An outrigger swings on an upright hinge at the front corner of a trailer. This part is the upright of its welded triangle.

Heights are from the part's lower end:
- End plates, at least 58 mm wide, are welded on at 0 and 490 mm. Their bushes turn on a 20 mm rod that runs right through.
- A level 50 mm square arm meets one face at 35 mm, and a 40 mm square strut, sloping down at 30°, meets the same face at 445 mm.
- With 5 kN under the jack, the arm pulls outward with 10.9 kN and the strut pushes inward with as much. The strut also pushes up with 6.3 kN. The jack stands beside the arm and twists it with up to 510 N m.

It works outdoors, and 48 a year are needed.

The rod has to pass through, two members need a flat face, and the load bends the part both ways. A square tube answers all three: 50 × 50 × 2.5 mm in S235, 490 mm long, sawn square at both ends.

Its 45 mm inside clears the 20 mm rod by 12.5 mm all round. The 50 mm face takes the arm at full width, and the 58 mm end plates leave a 4 mm ledge for the weld.

The pair of 10.9 kN forces bends it with up to about 450 N m near the strut. The jack's offset adds up to 470 N m sideways near the arm, where the two planes together make about 120 MPa at a corner, against a yield of 235. The tube needs no holes, since the bushes sit in the end plates. It is coated after welding.

The part in OpenSCAD (millimetres):

```openscad
// Pivot tube.

$fn = 96;

// Section
w = 50;
h = 50;
wall = 2.5;

length = 490;

module rounded_rectangle(w, h, r) {
    offset(r = r)
        square([w - 2 * r, h - 2 * r], center = true);
}

// Box tube along x from 0.
module pivot_tube() {
    rotate([90, 0, 90])
        linear_extrude(height = length)
            difference() {
                rounded_rectangle(w, h, 2 * wall);
                rounded_rectangle(w - 2 * wall, h - 2 * wall, wall);
            }
}

pivot_tube();
```
